- The left half of a visible band round a robot's neck, with a recess at its side for a service flap.
- Datum: the mast's axis and the floor; front is −y, left +x.
- Plate above: underside at 843 mm, an oval with half axes 119 × 158 mm. Two 4.2 mm tapping screws come down at x 33, y ±134 and reach 10 mm below it.
- Body cover: ends at 806 mm, 2 mm inside that oval, widens below 760 mm to a half width of 124 mm at 702, and has an opening for the recess centred on y −32, down to about 701 mm, 83 mm wide below and 121 at the cover's edge.
- Flap: 723 to 810 mm high, up to 78 mm wide; its back lies 9 mm inside the oval. Its plug of 40 × 30 mm is centred at 782 mm, its 2.9 mm tapping screw at 735.
- The other half meets it at x 0.
- Light knocks; 300 a year.

Band, flap recess and screw lugs face different ways, so a moulding tool would need slides. At 300 a year I print the piece in PETG, upside down on its flat top edge, then fill and paint it.

The band runs from 807 to 843 mm with a 4 mm wall and stands 2 mm proud of the body, which hides the cover's edge. From it hangs a tapering frame down to 702 mm that fills the cover's opening with 0.7 mm of gap.

The recess is 9 mm deep at its top and 13 at its foot, where the body widens, with a 3 mm back, so the flap sits below the surface. Its opening is 0.6 mm larger than the plug. A boss 8 mm across takes the flap's screw in a 2.3 mm pilot.

Two lugs under the plate have 3.4 mm pilots 13 mm deep, 3 mm more than the screws reach.

The model, in FreeCAD:

```python
"""Left neck collar. Half of the band under the neck's plate, with the pocket's frame hanging from it.

Built in the robot's frame, whose origin is on the floor, 78 mm behind the mast's axis. At the end the piece is turned
about that origin, so that its front points to +x and its left to +y; it stays upright.
"""

import math
import FreeCAD as App
import Part
from FreeCAD import Vector

SEAM = 1
BODY = [(200, 276, -276, 276, 2.3), (255, 276, -276, 276, 2.3), (305, 270, -272, 270, 2.3), (360, 256, -266, 252, 2.3),
        (440, 227, -257, 214, 2.25), (520, 191, -249, 167, 2.2), (600, 156, -242, 123, 2.1), (680, 128, -236, 91, 2.03),
        (760, 117, -234, 78, 2), (860, 117, -234, 78, 2)]
BODY_TOP = 806
MAST_Y = -78
NECK = (119, 158)
POCKET_Y = -110
POCKET_FRAME = (702, BODY_TOP + 12, 41, 62, 22)  # bottom, top, their half widths, corner radius
POCKET_RECESS = (714, 814, 31, 43, 18)
POCKET_DEPTH, FLAP_SCREW_Z = 9, 735
NECK_PLATE_Z = 843
FLAP_KEY = (40, 30, 782)
FLAP_BOSS_X = 100
COLLAR_LUG = (33, 134)
FAR = 400
PILOT = {2.9: 2.3, 4.2: 3.4}  # for tapping screws


def hull_row(rows, z, inset=0):
    """Half width, front, rear and fullness at height z, on smooth curves through the rows; inset is square to the skin."""
    k = min(max(sum(r[0] <= z for r in rows) - 1, 0), len(rows) - 2)
    h = rows[k + 1][0] - rows[k][0]
    t, out = (z - rows[k][0]) / h, []
    for c, inward in ((1, -1), (2, 1), (3, -1), (4, 0)):
        rates = [(b[c] - a[c]) / (b[0] - a[0]) for a, b in zip(rows, rows[1:])]
        rates = [rates[0], *rates, rates[-1]]
        p, q = (2 * a * b / (a + b) if a * b > 0 else 0 for a, b in zip(rates[k:k + 2], rates[k + 1:k + 3]))
        rise = rates[k + 1]
        size = rows[k][c] + h * t * (p + t * (3 * rise - 2 * p - q) + t * t * (p + q - 2 * rise))
        slope = p + 2 * t * (3 * rise - 2 * p - q) + 3 * t * t * (p + q - 2 * rise)
        out.append(size + inward * inset * math.hypot(1, slope))
    return out


def contour(half, front, rear, n, z=0, count=40):
    """A full oval at height z."""
    points = []
    for k in range(count):
        s, c = math.sin(2 * math.pi * k / count), math.cos(2 * math.pi * k / count)
        r = (abs(s) ** n + abs(c) ** n) ** (-1 / n)
        points.append(Vector(-half * r * s, (front + rear) / 2 + (rear - front) / 2 * r * c, z))
    curve = Part.BSplineCurve()
    curve.interpolate(Points=points, PeriodicFlag=True, Parameters=[float(k) for k in range(count + 1)])
    return Part.Wire([curve.toShape()])


def hull(inset=0, steps=30):
    """The body as one solid, or the room inside it."""
    heights = [BODY[0][0] + (BODY[-1][0] - BODY[0][0]) * k / steps for k in range(steps + 1)]
    return Part.makeLoft([contour(*hull_row(BODY, z, inset), z) for z in heights], True, False, False, 8)


def trapezoid(bottom, top, half_bottom, half_top, radius, top_radius=5, grow=0):
    """A bar along x from the YZ plane, centred on the pocket, with rounded corners."""
    lean = math.atan2(half_top - half_bottom, top - bottom)
    low_y = half_bottom + radius * (math.tan(lean) - 1 / math.cos(lean))
    high_y = half_top - top_radius * (math.tan(lean) + 1 / math.cos(lean))
    low_z, high_z = bottom + radius, top - top_radius
    low_r, high_r = radius + grow, top_radius + grow
    quarter = math.pi / 2
    corners = []
    for y, z, r, start, end in ((low_y, low_z, low_r, -quarter, -lean),
                                (high_y, high_z, high_r, -lean, quarter),
                                (-high_y, high_z, high_r, quarter, math.pi + lean),
                                (-low_y, low_z, low_r, math.pi + lean, 3 * quarter)):
        corners.append([Vector(0, POCKET_Y + y + r * math.cos(a), z + r * math.sin(a))
                        for a in (start, (start + end) / 2, end)])
    edges = []
    for corner, following in zip(corners, corners[1:] + corners[:1]):
        edges.append(Part.Arc(*corner).toShape())
        edges.append(Part.LineSegment(corner[2], following[0]).toShape())
    return Part.Face(Part.Wire(edges)).extrude(Vector(FAR, 0, 0))


def neck_core(inset):
    """The room inside the neck, in the robot's frame."""
    z = POCKET_FRAME[0] - 10
    oval = Part.Ellipse(Vector(0, MAST_Y + NECK[1] - inset, z), Vector(inset - NECK[0], MAST_Y, z), Vector(0, MAST_Y, z))
    return Part.Face(Part.Wire([oval.toShape()])).extrude(Vector(0, 0, 200))


def lengthwise(part):
    """Turns a long piece by 90 degrees about z, so that its length lies along x."""
    return part.rotated(Vector(0, 0, 0), Vector(0, 0, 1), 90)


bottom = POCKET_FRAME[0] - 5
room = Part.makeBox(FAR - SEAM / 4, 2 * FAR, NECK_PLATE_Z - bottom, Vector(SEAM / 4, -FAR, bottom))
collar = hull(-2).common(room)
band = Part.makeBox(FAR, 2 * FAR, 100, Vector(0, -FAR, BODY_TOP + SEAM))
collar = collar.common(trapezoid(*POCKET_FRAME).fuse(band).removeSplitter())

# hollow, but for the pocket's back, a boss and two lugs
hollow = neck_core(4)
hollow = hollow.cut(trapezoid(*POCKET_RECESS, grow=4).cut(neck_core(POCKET_DEPTH + 3)))
for side in (-1, 1):
    lug_y = MAST_Y + side * (COLLAR_LUG[1] + 6)
    hollow = hollow.cut(Part.makeBox(13, 25, 32, Vector(COLLAR_LUG[0] - 13 / 2, lug_y - 25 / 2, NECK_PLATE_Z - 32 / 2)))
hollow = hollow.cut(Part.makeCylinder(4, 20, Vector(FLAP_BOSS_X, POCKET_Y, FLAP_SCREW_Z), Vector(1, 0, 0)))
collar = collar.cut(hollow)

# the pocket
collar = collar.cut(trapezoid(*POCKET_RECESS).cut(neck_core(POCKET_DEPTH)))

key_y, key_z = (FLAP_KEY[0] + 0.6) / 2, (FLAP_KEY[1] + 0.6) / 2
collar = collar.cut(trapezoid(FLAP_KEY[2] - key_z, FLAP_KEY[2] + key_z, key_y, key_y, 4.3, 4.3))
collar = collar.cut(Part.makeCylinder(PILOT[2.9] / 2, FAR, Vector(0, POCKET_Y, FLAP_SCREW_Z), Vector(1, 0, 0)))
for side in (-1, 1):
    foot = Vector(COLLAR_LUG[0], MAST_Y + side * COLLAR_LUG[1], NECK_PLATE_Z - 13)
    collar = collar.cut(Part.makeCylinder(PILOT[4.2] / 2, 13, foot))

result = lengthwise(collar.removeSplitter())
Part.show(result)
```
